- Closes the underside of a spinning-disc spray head and leads the liquid from the head's side channel to the disc.
- Datum: the motor's axis at the housing's lower face; x toward the side channel, depths downward.
- Housing: 52 mm round, with the motor's face flush in it. An 8 mm channel at x 39 runs in a 16 mm round boss, which a neck 14 mm wide joins to the housing. M3 threads at x ±18.4, y ±18.4, in 7 mm round ribs on the housing's edge, and in the motor's face at x 0, y ±12.
- Gasket between: 2 mm soft rubber, squeezed to 1.5, open only at the shaft (9 mm), the channel (8 mm) and the screws.
- A 6 mm shaft turns through the middle.
- Disc: its hub's top is 8 mm down. Liquid must land on its flat floor, between radius 6 and 16, 11 mm down.
- Flow 8 L/min at up to 1 bar. Pesticides and fertiliser.
- 4,000 a year.

Liquid arrives 39 mm off the axis and must leave within 16 mm of it. An open groove in the plate's top does this, with the gasket as its lid, so no hole has to be drilled lengthwise. A plain two-part mould forms it in PA6-GF30.

The groove is 9 mm wide and 3.4 mm deep: 133,000 / 30.6 gives about 4.4 m/s at 8 L/min. It ends over a 7 mm outlet at x 12, which drops the whole stream between radius 8.5 and 15.5, on the disc's floor.

The plate is 5.2 mm thick. That leaves 1.8 mm under the groove and 1.3 mm above the disc's hub. The shaft passes through an 8 mm hole, with 3 mm of sealed land between the gasket's opening and the groove.

The weak spot is the feed end, which overhangs the nearest screws by 30 mm, with the channel 21 mm past them. Under the housing's neck only 2.5 mm of land seals each side of the groove. The soft gasket has to follow the plate there, so the seal needs a pressure test.

The model, in OpenSCAD:

```openscad
// Nozzle plate. Its top lies on z = 0, 1.5 under the housing's lower face; z points up.

$fn = 192;
eps = 0.01;

DRAFT = 1;  // degrees, on moulded and die-cast walls
SEAT_DRAFT = 0.6;  // in the holes
CLEAR_M3 = 3.4;  // clearance holes

function polar(radius, angle) = radius * [cos(angle), sin(angle)];
function unit(v) = v / norm(v);

// Centre of the arc that rounds the corner at here
function arc_centre(before, here, after, radius) =
    let (back = unit(before - here), on = unit(after - here), half = acos(back * on) / 2)
    here + unit(back + on) * radius / sin(half);

FEED_X = 39;
FEED_GROOVE = [9, 3.4];  // width, depth
DRIP_D = 7;  // 8 litres a minute pass at 4.5 m/s or less
HOUSING_SCREWS = [for (k = [0:3]) polar(26, 45 + 90 * k)];
NOZZLE_PLATE_T = 5.2;
DRIP_X = 12;
ATOMISER_SCREWS = [[0, -12], [0, 12]];
// Corners as [x, y, radius]
PLATE_SHAPE = [
    [-30, -30, 22], [16, -30, 20], [FEED_X + 9, -7, 6],
    [FEED_X + 9, 7, 6], [16, 30, 20], [-30, 30, 22]
];

// A cone down from z = 0, where its radius is r; over lengthens it at both ends
module taper(r, depth, draft, above = 0, below = 0) {
    translate([0, 0, -depth - below])
        cylinder(
            h = depth + above + below,
            r1 = r - (depth + below) * tan(draft),
            r2 = r + above * tan(draft)
        );
}

// A convex outline with rounded corners, drafted inwards from z = 0 down
module drafted(corners, depth, draft, above = 0) {
    n = len(corners);
    points = [for (c = corners) [c[0], c[1]]];
    hull()
        for (k = [0:n - 1])
            translate(arc_centre(points[(k + n - 1) % n], points[k], points[(k + 1) % n], corners[k][2]))
                taper(corners[k][2], depth, draft, above);
}

module feed_groove() {
    width = FEED_GROOVE[0];
    radius = width / 2 - 0.3;
    x0 = DRIP_X - width / 2;
    x1 = FEED_X + width / 2;
    drafted(
        [
            [x0, -width / 2, radius], [x1, -width / 2, radius],
            [x1, width / 2, radius], [x0, width / 2, radius]
        ],
        FEED_GROOVE[1], DRAFT, above = eps
    );
}

module hole(at, d) {
    translate(at)
        taper((d + 0.1) / 2, NOZZLE_PLATE_T, SEAT_DRAFT, above = eps, below = eps);
}

difference() {
    drafted(PLATE_SHAPE, NOZZLE_PLATE_T, DRAFT);
    feed_groove();
    hole([0, 0], 8);
    hole([DRIP_X, 0], DRIP_D);
    for (at = concat(HOUSING_SCREWS, ATOMISER_SCREWS))
        hole(at, CLEAR_M3);
}
```
